A desk stand with a turning body needs a foot plate that comes off by hand, so that the stand can go on a tripod.

- Carries a fixed turntable, 40.4 mm across and flat underneath. At its centre is a flush 1/4-20 nut, 7 mm deep.
- The turntable has four through holes, 4.8 mm across and 2 mm deep, at 90° on a 16.5 mm radius. They may be used to stop the plate turning.
- Held by a thumb screw: head 14 mm across and 3.2 mm thick, 10.5 mm long under the head. At least 6 mm must enter the nut, and the head must stay off the desk.
- Stands on adhesive rubber feet, 6 mm across and 0.5 mm thick. They must support it at least 40 mm from the axis in every direction.
- Load: 0.55 kg, with its centre about 125 mm up.
- At most 105 mm across. Indoors.
- 100,000 a year.

Support at 40 mm or more in every direction sets the plan. Nine feet on a 43.8 mm radius reach 43.8 × cos 20° + 3 = 44 mm even between two feet, under a 95 mm disc.

ABS, injection moulded with a straight pull, suits 100,000 shallow plates. The top is flat where the turntable sits and domes down to a thin rim, with walls of 2 to 2.8 mm. Three kidney openings pierce it, and a 1.6 mm rib stiffens each spoke between them.

The screw's seat is 4.1 mm thick, so 10.5 − 4.1 = 6.4 mm of screw enters the nut. The seat lies 5.2 mm above the desk, which leaves 2 mm under the 3.2 mm head.

Two pegs enter opposite holes of the turntable and take the tightening torque. They are 4.6 mm at the root, taper by 8° to find their holes, and stand 1.6 mm high in the 2 mm depth.

The part in CadQuery (millimetres):

```python
"""Base."""

from math import cos, radians, sin, tan
import cadquery as cq

WALL = 2
DRAFT = 1
RIB_DRAFT = 0.6
BASE_R, BASE_UNDER, BASE_RIM, BASE_TOP = 47.5, 0.5, 3, 9.3
BASE_FLAT_R, BASE_CROWN, BASE_WALL = 20.5, (35, 7.6), 2.8
OPENINGS, OPENING_R, OPENING_W, OPENING_SPAN, OPENING_TURN, OPENING_EDGE = 3, 29.6, 10.4, 84, -58, 0.5
FEET, FOOT_R, FOOT_D = 9, 43.8, 6  # at the very rim, against tipping
TRIPOD_D = 6.35
BASE_SCREW_Z = 5.2
THUMB_D = 14
PEGS, PEG_D, PEG_H = 2, 4.6, 1.6
CUP_SCREW_R = 16.5


def lean(height, draft=DRAFT):
    return height * tan(radians(draft))


def drafted(d, tip, root, draft=RIB_DRAFT):
    """A round boss or cored hole along z: d across at its tip, wider toward its root."""
    height = abs(root - tip)
    toward_root = cq.Vector(0, 0, 1 if root > tip else -1)
    return cq.Solid.makeCone(d / 2, d / 2 + lean(height, draft), height, cq.Vector(0, 0, tip), toward_root)


def around(shape, radius, count, start=0):
    """Copies of a shape, evenly spaced and turned about z."""
    return (
        cq.Workplane("XY")
        .polarArray(radius, start, 360, count)
        .eachpoint(lambda loc: shape.moved(loc), useLocalCoordinates=True)
    )


def kidney():
    half = radians(OPENING_SPAN / 2)
    inner, outer = OPENING_R - OPENING_W / 2, OPENING_R + OPENING_W / 2
    c, s = cos(half), sin(half)
    end = (OPENING_R * c - OPENING_W / 2 * s, OPENING_R * s + OPENING_W / 2 * c)
    return (
        cq.Workplane("XY", origin=(0, 0, BASE_TOP))
        .moveTo(inner * c, -inner * s)
        .threePointArc((inner, 0), (inner * c, inner * s))
        .threePointArc(end, (outer * c, outer * s))
        .threePointArc((outer, 0), (outer * c, -outer * s))
        .threePointArc((end[0], -end[1]), (inner * c, -inner * s))
        .close()
    )


under = BASE_TOP - BASE_WALL
base = (
    cq.Workplane("XZ")
    .moveTo(0, BASE_TOP)
    .lineTo(BASE_FLAT_R, BASE_TOP)
    .threePointArc(BASE_CROWN, (BASE_R - 0.5, BASE_RIM + 0.6))
    .lineTo(BASE_R - 0.05, BASE_RIM)
    .lineTo(BASE_R, BASE_UNDER + 0.4)
    .lineTo(BASE_R - 0.4, BASE_UNDER)
    .lineTo(BASE_R - WALL, BASE_UNDER)
    .lineTo(BASE_R - WALL - 0.1, BASE_UNDER + 1)
    .threePointArc((BASE_CROWN[0], BASE_CROWN[1] - BASE_WALL), (BASE_FLAT_R, under))
    .lineTo(0, under)
    .close()
    .revolve(360, (0, 0), (0, 1))
)

# Kidney openings
opening = kidney().extrude(-BASE_TOP, taper=2).val()
base = base.cut(around(opening, 0, OPENINGS, OPENING_TURN))
dome = base.faces().filter(lambda face: face.normalAt().z > 0).sort(lambda face: face.Area())[-1]
base = dome.edges("%BSPLINE").fillet(OPENING_EDGE)

# Pegs key the plate to the turntable's holes, and take the torque when the thumb screw is tightened
peg = drafted(PEG_D - 2 * lean(PEG_H, 8), BASE_TOP + PEG_H, BASE_TOP, draft=8)
base = base.union(around(peg, CUP_SCREW_R, PEGS))

# The screw's boss, a rib under each spoke and seats for the feet
base = base.union(cq.Workplane(obj=drafted(THUMB_D + 2, BASE_SCREW_Z, under + 1, draft=10)))
base = base.cut(cq.Workplane(obj=drafted(TRIPOD_D + 0.3, BASE_SCREW_Z, BASE_TOP)))
rib = cq.Workplane("XY", origin=(0, 0, under + 0.3)).rect(30, 1.6).extrude(-2.3, taper=DRAFT).val()
base = base.union(around(rib, 22.6, OPENINGS, OPENING_TURN + 180 / OPENINGS))
seat = drafted(FOOT_D + 0.3, BASE_UNDER, BASE_RIM + 0.5, draft=DRAFT)
base = base.union(around(seat, FOOT_R, FEET, OPENING_TURN))
seat_hole = drafted(2.6, BASE_RIM - 0.6, BASE_UNDER, draft=DRAFT)
base = base.cut(around(seat_hole, FOOT_R, FEET, OPENING_TURN))

result = base
```
